The pad that rests on a bag in our gripper is a steel tube, 42 mm across with a 2 mm wall, lying level. It hangs from two rubber mounts, and each needs something solid in the tube to screw into. That's your piece.

The mount has a flat face 40 mm across and an M8 stud 16 mm long, pointing down at the tube's axis. The tube can be drilled to suit. The mount's face must sit flat and not touch the tube. The worst load on one mount is 240 N upward from the bag and about 100 N sideways when the bag drags. Make it a permanent part of the tube. Two per gripper, so 2,000 a year.

The wall of the tube is too thin for an M8 thread, so a plug of solid steel goes through its crown. It is a 20 mm slice of 20 mm round bar, tapped M8 right through, so the whole 16 mm stud engages. Sawing and one tapped hole are all the work.

The diameter leaves 6 mm of steel round the thread and gives the mount a flat seat. The boss stands 3 mm above the tube's crown, which keeps the 40 mm mount off the curve and leaves room for a weld round the joint. The other 17 mm reach into the tube, clear of its far wall.

S235 is chosen because it welds readily to the tube. The loads are small for an M8 thread.

CAD program (FreeCAD, mm):

```python
"""Pad boss."""

import FreeCAD as App
import Part
from FreeCAD import Vector

PAD_BOSS = (20, 20)  # diameter, height
PAD_MOUNT_BOLT_SIZE = 8

boss = Part.makeCylinder(PAD_BOSS[0] / 2, PAD_BOSS[1])

# The thread runs right through the boss
hole = Part.makeCylinder(PAD_MOUNT_BOLT_SIZE / 2, PAD_BOSS[1] + 2, Vector(0, 0, -1))

result = boss.cut(hole)
Part.show(result)
```
